An operator sets the work speed of a grinder by turning a potentiometer on the face of a control box. This part is what the fingers hold, and it shows the setting.

From the panel's face, on the potentiometer's axis:
- The plain round shaft is 6 mm in diameter and ends 15 mm out.
- A threaded bush ends 6 mm out. Its M10 nut is 5 mm high and 18.5 mm across corners.
- A scale on the panel starts at a radius of 24 mm and must stay visible all round.

The knob turns 150° each way from straight up, by finger force, and must not slip on the shaft. Hands are dusty and sometimes gloved. No metal that touches the shaft may be within reach of a finger. Sixty are needed a year.

Sixty knobs a year don't pay for a mould, so this one is turned from black acetal rod, which also insulates.

The skirt is 42 in diameter, 3 mm inside the start of the scale. Above it the body tapers to 38, and the whole is 18 high. Twelve flutes, cut with a 4 mm tool, give dusty fingers a hold.

A recess 22 wide and 6 deep swallows the nut and bush with the knob standing 1 mm off the panel. Beyond it a 6 mm bore runs to 14.5, half a millimetre past the shaft's end, and leaves the top closed.

An M4 x 8 set screw grips the shaft. It sits 8.5 mm below the surface, out of a finger's reach. Its hole lies opposite the pointer, a groove 1.5 wide and 0.3 deep in the top face.

CAD program (build123d, mm):

```python
"""Speed knob, from its underside, which stands 1 mm off the panel's face; z points away from the panel, and the pointer lies toward +y."""

import math
from dataclasses import dataclass
from functools import cache
from build123d import *

X, Y, Z, ORIGIN = Vector(1, 0, 0), Vector(0, 1, 0), Vector(0, 0, 1), (0, 0, 0)
CUT = Mode.SUBTRACT
TICK_D = 1.5
MARK_DEPTH = 0.3


def facing(place, way):
    """A frame at place whose z points along way."""
    way = Vector(way)
    return Plane(origin=place, x_dir=Y if abs(way.X) > 0.5 else X, z_dir=way).location


def polar(r, degrees):
    return r * math.cos(math.radians(degrees)), r * math.sin(math.radians(degrees))


def figure(plane, outline):
    """A sketch through corners of (u, v), or (u, v, size): a positive size rounds the corner, a negative one chamfers it."""
    with BuildSketch(plane) as section:
        with BuildLine():
            Polyline([p[:2] for p in outline], close=True)
        make_face()
        for u, v, size in (p for p in outline if len(p) == 3 and p[2]):
            corner = section.vertices().sort_by_distance((u, v, 0))[0]
            if size > 0:
                fillet(corner, size)
            else:
                chamfer(corner, -size)
    return section.sketch


def turned(profile, at=ORIGIN, way=Z, mode=Mode.ADD, arc=(0, 360)):
    """A closed outline of (r, z) revolved about way."""
    frame = Plane(facing(at, way) * Rot(0, 0, arc[0]))
    revolve(figure(Plane(frame.origin, frame.x_dir, -frame.y_dir), profile), Axis(frame.origin, frame.z_dir), arc[1] - arc[0], mode=mode)


def stepped(start, steps, bore=0, **where):
    """A shaft from start through steps of (diameter, end)."""
    profile, z = [(bore / 2, start)], start
    for d, end in steps:
        profile += [(d / 2, z), (d / 2, end)]
        z = end
    turned([*profile, (bore / 2, z)], **where)


def boss(d, places, way, length, mode=Mode.ADD):
    with Locations(*[facing(p, way) for p in places]):
        Cylinder(d / 2, length, align=(Align.CENTER, Align.CENTER, Align.MIN), mode=mode)


def drill(d, places, way, depth):
    boss(d, places, way, depth, CUT)


def hexagon(flats, place, way, length, mode=Mode.ADD):
    with BuildSketch(Plane(facing(place, way))) as section:
        RegularPolygon(flats / 2, 6, major_radius=False)
    extrude(section.sketch, length, dir=way, mode=mode)


def slot(width, start, end, way, depth, mode=CUT):
    """A round-ended slot between two centres."""
    start, end = Vector(start), Vector(end)
    with BuildSketch(Plane((start + end) / 2, end - start, way)) as section:
        SlotCenterToCenter((end - start).length, width)
    extrude(section.sketch, depth, dir=way, mode=mode)


CAP_HEAD = {3: (5.5, 2.5), 4: (7, 3), 5: (8.5, 4), 6: (10, 5), 8: (13, 6), 10: (16, 8)}  # head, key
CLEARANCE = {3: 3.4, 3.5: 4, 4: 4.5, 5: 5.5, 6: 6.6, 8: 9, 10: 11, 12: 13.5}
HEXAGON = {4: (7, 3.2, 2.8), 5: (8, 4.7, 3.5), 6: (10, 5.2, 4), 8: (13, 6.8, 5.3), 10: (16, 8.4, 6.4), 12: (18, 10.8, 7.5), 16: (24, 14.8, 10)}  # flats, nut, head
ROUND_HEAD = {3: (5.6, 2.4), 3.5: (6.6, 2.9), 4: (8, 3.1), 5: (9.5, 2.75), 6: (10.5, 3.3), 8: (14, 4.4)}


@cache
def make_screw(kind, d, length):
    with BuildPart() as screw:
        if kind == "TAPPING":
            turned([(0, 0), (d / 2, 0), (d / 2, 0.8 * d - length), (0.35, -length), (0, -length)])
        else:
            turned([(0, 0), (d / 2, 0), (d / 2, 0.5 - length), (d / 2 - 0.5, -length), (0, -length)])
        if kind == "ISO4762":
            head, key = CAP_HEAD[d]
            turned([(0, 0), (head / 2, 0), (head / 2, 0.9 * d), (0.45 * head, d), (0, d)])
            hexagon(key, (0, 0, d), -Z, 0.55 * d, CUT)
        elif kind == "ISO4017":
            hexagon(HEXAGON[d][0], ORIGIN, Z, HEXAGON[d][2])
        elif kind == "ISO4026":
            hexagon(d / 2, ORIGIN, -Z, 0.5 * d, CUT)
        else:
            head, high = ROUND_HEAD[d]
            rim = (0.15 if kind == "ISO7380" else 0.45) * high
            turned([(0, 0), (head / 2, 0), (head / 2, rim), (0.38 * head, (rim + 2 * high) / 3), (0.22 * head, high), (0, high)])
            hexagon(0.6 * d, (0, 0, high), -Z, 0.6 * high, CUT)
    return screw.part


@dataclass
class Screws:
    """A pattern of like screws: places are under the heads, way is where the shanks point."""
    kind: str
    d: float
    length: float
    places: list
    way: Vector

    def moved(self, frame):
        """The same screws as seen from another frame."""
        return Screws(self.kind, self.d, self.length, [(frame * Pos(p)).position for p in self.places], (frame * Pos(self.way)).position - frame.position)

    @property
    def hole(self):
        return CLEARANCE[self.d]

    @property
    def counterbore(self):
        return math.ceil(CAP_HEAD[self.d][0] + 1)

    @property
    def tips(self):
        return [Vector(p) + self.way * self.length for p in self.places]

    def clear(self, sink=0, depth=None, corner=0):
        drill(self.hole, self.places, self.way, depth or self.length)
        for place in self.places if sink else ():
            turned([(0, 0), (self.counterbore / 2, 0, corner), (self.counterbore / 2, sink), (0, sink)], place, -self.way, CUT)

    def tap(self, beyond=3):
        drill(round(0.77 * self.d, 1) if self.kind == "TAPPING" else self.d, self.places, self.way, self.length + beyond)

    def at(self, frame=Location()):
        return [frame * facing(p, -self.way) * make_screw(self.kind, self.d, self.length) for p in self.places]

    def under(self, frame, grip, piece):
        """A nut or washer on each shank, grip from the head."""
        return [frame * facing(Vector(p) + self.way * grip, self.way) * piece for p in self.places]

    @property
    def name(self):
        return f"{self.kind} {'' if self.kind == 'TAPPING' else 'M'}{self.d:g}x{self.length:g}"


SET = "ISO4026"
KNOB_H, KNOB_FLUTES, KNOB_FLUTE_D, KNOB_POINTER, KNOB_BORES = 18, 12, 4, (8, 16), ((22, 6), (6, 14.5))
KNOB_SCREW = Screws(SET, 4, 8, [(0, -11, 10.5)], Y)

with BuildPart() as knob:
    turned([(0, 0), (21, 0), (21, 3), (20, 4), (19, KNOB_H, 2), (0, KNOB_H)])
    stepped(0, KNOB_BORES, mode=CUT)
    drill(KNOB_FLUTE_D, [(*polar(20.5, 360 * (k + 0.5) / KNOB_FLUTES), 4.5) for k in range(KNOB_FLUTES)], Z, KNOB_H)
    drill(KNOB_SCREW.d, [(0, 0, KNOB_SCREW.places[0][2])], -Y, 22)
    slot(TICK_D, *[(0, y, KNOB_H) for y in KNOB_POINTER], -Z, MARK_DEPTH)

result = knob.part
```
